A hand-turned shaft has to drive a round steel rack, and one turn should move it 35 to 40 mm.

The rack has module 1 teeth at 20°. Its pitch line is 7 mm from its axis, the shaft's axis 13.3 mm. The rack's tooth gaps are 13.8 mm wide at their roots.

Along the shaft, from the rack's centre, in mm: on one side a blind bore of 6.0, from 7.2 to 12.5. On the other, a bush of 8.03 bore from 7 to 16.3, then a washer of 8 bore and a spring of 8.4, then a wheel of 8.0 bore from 19.4 to 33.4 with an M4 set screw at 22.4. The shaft is put in from the wheel's side, through a 15 mm hole.

It carries up to 40 N at the teeth and 250 N mm from the wheel, greased, indoors. 1,000 a year.

Twelve teeth of module 1 move the rack π × 12 = 37.7 mm a turn. So few teeth would be undercut at 20° unless shifted by (17 − 12) / 17 = 0.29 module. I shift them 0.3, which also gives the axis distance: 7 + 6 + 0.3 = 13.3 mm. Tooth thickness is reduced for 0.1 mm of backlash.

The tip diameter is 14.6 mm, so the pinion passes the 15 mm hole. The teeth are 14 mm wide and cover the full width of the rack's gaps.

Teeth and shaft are one piece of C45 steel, turned, hobbed and blackened, so nothing can slip between them. The journal is 5.96 × 4.5 mm and the shaft 7.96 mm. A flat 5 mm long, 3.5 mm from the axis, takes the set screw. The shaft ends 0.4 mm inside the wheel's face.

CAD program (CadQuery, mm):

```python
"""Pinion."""

import math
import cadquery as cq

MODULE, TEETH, SHIFT, BACKLASH, FACE = 1, 12, 0.3, 0.1, 14
PINION_D, SHAFT_D, JOURNAL_D, JOURNAL_L, SHAFT_FLAT, FLAT_L = MODULE * (TEETH + 2 + 2 * SHIFT), 8, 6, 4.5, 3.5, 5
BUSH_L = 9.3
BUSH_X = FACE / 2
THRUST_T, WAVE_FITTED = 0.5, 2.6  # a wave spring grips the bush with 50 N: 110 N mm of drag against 60 from the weight of the rack and its load
WHEEL_T = 6
HUB_L = 8
WHEEL_SCREW = 3
WHEEL_X = BUSH_X + BUSH_L + THRUST_T + WAVE_FITTED
SHAFT_END = WHEEL_X + HUB_L + WHEEL_T - 0.4


def turned(profile):
    return cq.Workplane("XZ").polyline(profile).close().revolve(360, (0, 0), (0, 1))


def tooth_outline():
    """Involute teeth with a profile shift, the first on +x."""
    pitch_r, angle = MODULE * TEETH / 2, math.radians(20)
    base, root, tip = pitch_r * math.cos(angle), PINION_D / 2 - 2.25 * MODULE, PINION_D / 2
    involute = lambda a: math.tan(a) - a
    half = (MODULE * (math.pi / 2 + 2 * SHIFT * math.tan(angle)) - BACKLASH) / (2 * pitch_r) + involute(angle)
    polar = lambda r, a: (r * math.cos(a), r * math.sin(a))
    flank = [(r, half - involute(math.acos(base / r))) for r in (base + (tip - base) * (k / 4) ** 1.5 for k in range(5))]
    gear = cq.Workplane("XY").moveTo(*polar(root, -half))
    for k in range(TEETH):
        at, step = 2 * math.pi * k / TEETH, 2 * math.pi / TEETH
        rising = [polar(r, at - a) for r, a in flank]
        falling = [polar(r, at + a) for r, a in reversed(flank)]
        gear = (
            gear.lineTo(*rising[0])
            .spline(rising[1:], includeCurrent=True)
            .threePointArc(polar(tip, at), falling[0])
            .spline(falling[1:], includeCurrent=True)
            .lineTo(*polar(root, at + half))
            .threePointArc(polar(root, at + step / 2), polar(root, at + step - half))
        )
    return gear.close()


SHAFT_R, JOURNAL_R, JOURNAL_END = SHAFT_D / 2 - 0.02, JOURNAL_D / 2 - 0.02, -FACE / 2 - JOURNAL_L
SHAFT = [(SHAFT_R, FACE / 2), (SHAFT_R, SHAFT_END - 0.4), (SHAFT_R - 0.4, SHAFT_END)]
JOURNAL = [(JOURNAL_R - 0.4, JOURNAL_END), (JOURNAL_R, JOURNAL_END + 0.4), (JOURNAL_R, -FACE / 2)]

flat = cq.Workplane("XY").box(2, SHAFT_D, FLAT_L).translate((SHAFT_FLAT + 1, 0, WHEEL_X + WHEEL_SCREW))
pinion = (
    turned([(0, JOURNAL_END), *JOURNAL, *SHAFT, (0, SHAFT_END)])
    .union(tooth_outline().extrude(FACE / 2, both=True))
    .cut(flat)
)

result = pinion
```
